- Carries the head in a reclining massage chair, upright and lying back.
- It lies on a padded flap about 480 mm wide and 530 mm long. The pillow's middle is 296 mm up from the flap's lower edge.
- A cover of synthetic leather, 1 mm thick, with a piped seam round its side, is drawn over it. The cover is open underneath and sewn to the flap.
- Massage rollers work on the neck through flap and pillow.
- Load: about 120 N from the head of a 150 kg sitter, when nearly flat.
- 1,500 a year, in a heated room.

A head rolls from side to side, so the pillow is nearly square, 303 x 298 mm in foam, and supports it wherever it turns. With that width the flap still shows about 90 mm on each side, enough to sew the cover down.

The top is a shallow dome, 53 mm above the flat underside. It is thick enough to spread the head's 120 N, and thin enough for the rollers to be felt through it. The side wall stands almost upright from 6 to 30 mm above the underside, and the cover's seam lies in that stretch, so the piping runs straight. Below, the edge tucks in toward the flap and hides the stitching.

Moulded polyurethane gives dome and rolled edge in one step. The foam is 1 mm smaller than the finished shape all round, the thickness of the leather. It has no pocket, as nothing is built into it.

The model, in build123d:

```python
"""Pillow foam. x runs up the flap and z away from it; the origin is at the pillow's middle, 6 mm above the underside."""

import math
from build123d import *

HIDE = 1  # synthetic leather


def polar(radius, angle, centre=(0, 0)):
    return centre[0] + radius * math.cos(math.radians(angle)), centre[1] + radius * math.sin(math.radians(angle))


def inward(points, by):
    """A closed, anticlockwise outline moved inward."""
    out = []
    for a, b, c in zip(points[-1:] + points[:-1], points, points[1:] + points[:1]):
        way = ((b - a).normalized() * (c - b).length + (c - b).normalized() * (b - a).length).normalized()
        out.append(b + Vector(-way.Y, way.X) * by)
    return out


def roll(start, end, turn=80):
    """Rings (inset, height) of a rolled edge, from where it stands upright to where it lies flat."""
    turns = [math.radians(turn * k / 3) for k in range(4)]
    return [(round(start[0] + (end[0] - start[0]) * (1 - math.cos(t)) / (1 - math.cos(turns[-1])), 3), round(start[1] + (end[1] - start[1]) * math.sin(t) / math.sin(turns[-1]), 3)) for t in turns]


def crown(start, end):
    """Two runs of rings: a rolled edge and the shallow dome inside it."""
    reach, rise = end[0] - start[0], end[1] - start[1]
    edge = roll(start, (start[0] + min(0.45 * abs(rise), 0.3 * reach), start[1] + 0.5 * rise), 90 - math.degrees(math.atan(abs(rise) / reach)))
    return [edge, [edge[-1], ((edge[-1][0] + end[0]) / 2, start[1] + 0.86 * rise), end]]


WELT_HEIGHT = 1.8


def sculpt(outline, runs, inset=0.0, crowned=False, hollow=False, welts=True, slope=0.0):
    """A smooth body lofted along z through copies of a closed outline. runs: lists of rings (inset, height), lofted one by one; a gap between two runs is a piped seam.
    inset: the same body that much smaller all round. crowned: the rings shrink toward the middle. hollow: the underside stays where it is. slope: the rings rise along x."""
    points = [Vector(*p) for p in outline]
    if sum(a.cross(b).Z for a, b in zip(points, points[1:] + points[:1])) < 0:
        points.reverse()
    knots = [0.0]
    for a, b in zip(points, points[1:] + points[:1]):
        knots.append(knots[-1] + (b - a).length)
    low, high = (Vector(pick(p.X for p in points), pick(p.Y for p in points)) for pick in (min, max))
    middle, half = (low + high) / 2, (high - low) / 2
    rings = list(dict.fromkeys(r for run in runs for r in run))
    path = [Vector(rings[0][0] + 1, rings[0][1]), *(Vector(*r) for r in rings), Vector(rings[-1][0] + 1, rings[-1][1])]
    normals = [Vector((b - a).Y, (a - b).X).normalized() for a, b in zip(path, path[1:])]
    shift = {r: (m + n) * (inset / (1 + m.dot(n))) for r, m, n in zip(rings, normals, normals[1:])}
    if hollow:
        shift[rings[0]] = Vector(inset / normals[1].X, 0)

    def wire(depth, height, more):
        ring = [middle + Vector((p - middle).X * (1 - depth / half.X), (p - middle).Y * (1 - depth / half.Y)) for p in points] if crowned else points
        ring = inward(ring, more.X + depth * (not crowned))
        return Wire([Edge.make_spline([p + Vector(0, 0, height + more.Y + slope * p.X) for p in ring], periodic=True, parameters=knots)])

    lofts = [[wire(*r, shift[r]) for r in run] for run in runs]
    for k, (run, after) in enumerate(zip(runs, runs[1:])):
        a, b = run[-1], after[0]
        if a != b:
            bead = [wire(a[0] + (b[0] - a[0]) * t, a[1] + (b[1] - a[1]) * t, shift[a] * (1 - t) + shift[b] * t - Vector(WELT_HEIGHT, 0)) for t in [0.5] * welts]
            lofts.append([lofts[k][-1], *bead, lofts[k + 1][0]])
    skins = [face for wires in lofts for face in Shell.make_loft(wires).faces()]
    return Solid(Shell([Face(lofts[0][0]), *skins, Face(lofts[len(runs) - 1][-1])])).fix()


def mirrored(half):
    """An outline that is symmetric about its first axis, from one half."""
    return half + [(u, -v) for u, v in half[::-1] if v]


def lozenge(length, width, corner, bow=0):
    """The outline of a pad: a rectangle with round corners and sides that bow out."""
    a, b = length / 2, width / 2
    quarter = [(a, 0), (a - bow / 3, (b - corner) / 2), *(polar(corner, t, (a - bow - corner, b - bow - corner)) for t in (5, 45, 85)), ((a - corner) / 2, b - bow / 3)]
    return mirrored(quarter + [(0, b)] + [(-u, v) for u, v in quarter[::-1]])


def within(body, mouths):
    for mouth in mouths:
        body = body.split(mouth)
    return body


def padding(form, *mouths, less=()):
    """The foam that fills a cover, less its pockets."""
    with BuildPart(mode=Mode.PRIVATE) as part:
        add(within(form(HIDE, False), mouths))
        for pocket in less:
            add(pocket, mode=Mode.SUBTRACT)
    return part.part


PILLOW_MOUTH = Plane.XY.offset(-6)


def pillow_form(inset, welts=True):
    return sculpt(lozenge(305, 300, 34, 8), [roll((0, 0), (22, -12))[::-1], [(0, 0), (0.3, 18)], *crown((0.3, 24), (125, 48))], inset, crowned=True, welts=welts)


result = padding(pillow_form, PILLOW_MOUTH)
```
